- This shaft carries the rotor of a small motor inside a conveyor drum and drives the first gear wheel.
- Datum z = 0: the wheel's face away from the rotor.
- Wheel: 53 teeth, normal module 0.5, 15° left-hand, shift -0.3, 7 mm wide, axis 17.34 mm away; ratio 3.79.
- Bearings 10 x 22 x 6: at z = 17.15 to 23.15, fixed both ways, and at 90.65 to 96.65, floating in its housing.
- Rotor core: 12 mm bore, z = 33.65 to 83.65. Its end rings have a 15 mm bore.
- Assembly: the finished rotor enters the fixed bearing gear end first.
- A standing part begins at z = 98.1.
- Torque: 0.27 Nm at 2,720 rpm, 0.7 Nm at a start, both directions.
- It runs in oil. We can't finish gear teeth after hardening.
- Quantity: 3,000 a year.

Ratio and centre distance give a pinion of 14 teeth. At 8.55 mm over the tips it passes through the 10 mm bearing, so pinion and shaft can be one piece. It is turned from 16MnCr5, hobbed and case hardened; then the seats are ground. The flanks stay as hobbed, which costs some noise.

Behind the teeth a 6.2 mm neck, just under the 6.3 mm root circle, lets the hob run out. It is the weakest place. At a start the tooth force is 0.7 Nm / 3.62 mm = 193 N, or 206 N with its radial part. Over 11.5 mm to the neck's end, on a section modulus of 23.4 mm³, that is about 100 MPa.

A 13.5 mm collar separates the fixed bearing from the core and locates both. With a circlip groove on the bearing's other side, it takes the helical thrust both ways. The core's seat is 12.02 mm, for a shrink fit, and its end is the shoulder for the floating bearing.

The model, in CadQuery:

```python
"""Rotor shaft."""

from math import acos, atan, cos, degrees, hypot, pi, radians, sin, tan
import cadquery as cq

EDGE = 0.3
HOUSING_L = 24.5
PRESS = 0.02
END_PLAY = 0.15
CHAMFER, LEAD = 0.5, 1
ROTOR_BEARING_BORE, ROTOR_BEARING_W = 10, 6
LAY_THRUST_W = 0.5
SHAFT_CLIP_GROOVE = 9.6
CLIP_SLOT = 1.1
ROTOR_JOURNAL = ROTOR_BEARING_BORE + 0.005
COLLAR_L = 2
PINION_MODULE, PINION_TEETH, PINION_SHIFT, PINION_HELIX, PINION_W = 0.5, 14, 0.3, 15, 7.5
MIDDLE_WHEEL_W = 7
MIDDLE_PINION_W = 9.2
BACKLASH = 0.03
GEAR_PAD = 20.5
MOTOR_FLANGE_L = 26
ROTOR_SEAT = 9.5
REAR_BEARING = 7
STACK = 50
ROTOR_BORE = 12
ROTOR_COLLAR = 13.5
ROTOR_NECK = 6.2

PITCH_R = PINION_MODULE * PINION_TEETH / cos(radians(PINION_HELIX)) / 2
TIP_D = 2 * (PITCH_R + PINION_MODULE * (1 + PINION_SHIFT))


def polar(r, angle):
    return r * cos(radians(angle)), r * sin(radians(angle))


HUB_AT = HOUSING_L + COLLAR_L
PAD_AT = HUB_AT + GEAR_PAD
MIDDLE_WHEEL_AT = PAD_AT + END_PLAY + MIDDLE_PINION_W
MOTOR_AT = MIDDLE_WHEEL_AT + MIDDLE_WHEEL_W + END_PLAY + LAY_THRUST_W
STATOR_AT = MOTOR_AT + MOTOR_FLANGE_L
REAR_AT = STATOR_AT + STACK
ROTOR_SEAT_END = ROTOR_SEAT + ROTOR_BEARING_W


def steps(start, *lengths, edge=CHAMFER):
    """Corners of a stepped shaft from start, each step (diameter, where it ends). Edges are chamfered; steps too low for a shoulder are cones."""
    def corner(d, beside, z, way):
        size = min(edge, round((d - beside) / 8, 1))
        return [(d, z)] if d < beside else [(d, z + way * CHAMFER)] if d - beside < 1 else [(d - 2 * size, z), (d, z + way * size)]

    points, sizes = [], [0, *(d for d, _ in lengths), 0]
    for before, (d, end), after in zip(sizes, lengths, sizes[2:]):
        points += corner(d, before, start, 1) + corner(d, after, end, -1)[::-1]
        start = end
    return points


def tooth_flanks():
    """The rising and falling involute of each tooth, the first on +x."""
    m, r, alpha = PINION_MODULE, PITCH_R, atan(tan(radians(20)) / cos(radians(PINION_HELIX)))
    root, tip = r + m * (PINION_SHIFT - 1.25), r + m * (PINION_SHIFT + 1.1)
    base = r * cos(alpha)
    half = (pi / 2 + 2 * PINION_SHIFT * tan(radians(20))) / PINION_TEETH - BACKLASH / (2 * r) + tan(alpha) - alpha
    radii = [root + (tip - root) * k / 5 for k in range(6)]
    flank = [(s, degrees(half - tan(a := acos(min(base / s, 1))) + a)) for s in radii]
    turns = [360 * k / PINION_TEETH for k in range(PINION_TEETH)]
    return [[polar(s, turn + side * a) for s, a in flank[::-side]] for turn in turns for side in (-1, 1)]


def make_teeth():
    flanks = tooth_flanks()
    outline = cq.Workplane("XY").moveTo(*flanks[0][0])
    for flank, following in zip(flanks, flanks[1:] + flanks[:1]):
        outline = outline.spline(flank[1:], includeCurrent=True).radiusArc(following[0], -hypot(*flank[-1]))
    return outline.close().twistExtrude(PINION_W, degrees(PINION_W * tan(radians(PINION_HELIX)) / PITCH_R))


def make_gaps():
    """What the hob takes from a blank."""
    return cq.Workplane("XY").circle(TIP_D).extrude(PINION_W).cut(make_teeth())


def from_pinion(station):
    return station - MIDDLE_WHEEL_AT


CLIP_GROOVE_AT = from_pinion(MOTOR_AT + ROTOR_SEAT) - CLIP_SLOT
ROTOR_OUTSIDE = steps(
    0, (TIP_D, PINION_W), (ROTOR_NECK, CLIP_GROOVE_AT - LEAD), (ROTOR_JOURNAL, from_pinion(MOTOR_AT + ROTOR_SEAT_END)),
    (ROTOR_COLLAR, from_pinion(STATOR_AT)), (ROTOR_BORE + PRESS, from_pinion(REAR_AT + REAR_BEARING)),
    (ROTOR_JOURNAL, from_pinion(REAR_AT + REAR_BEARING + ROTOR_BEARING_W)), edge=EDGE)

section = [(0, ROTOR_OUTSIDE[0][1]), *((d / 2, z) for d, z in ROTOR_OUTSIDE), (0, ROTOR_OUTSIDE[-1][1])]

clip_groove = (
    cq.Workplane("XY", origin=(0, 0, CLIP_GROOVE_AT))
    .circle(ROTOR_COLLAR / 2)
    .circle(SHAFT_CLIP_GROOVE / 2)
    .extrude(CLIP_SLOT)
)

result = (
    cq.Workplane("XZ")
    .polyline(section)
    .close()
    .revolve(360, (0, 0), (0, 1))
    .cut(make_gaps())
    .cut(clip_groove)
)
```
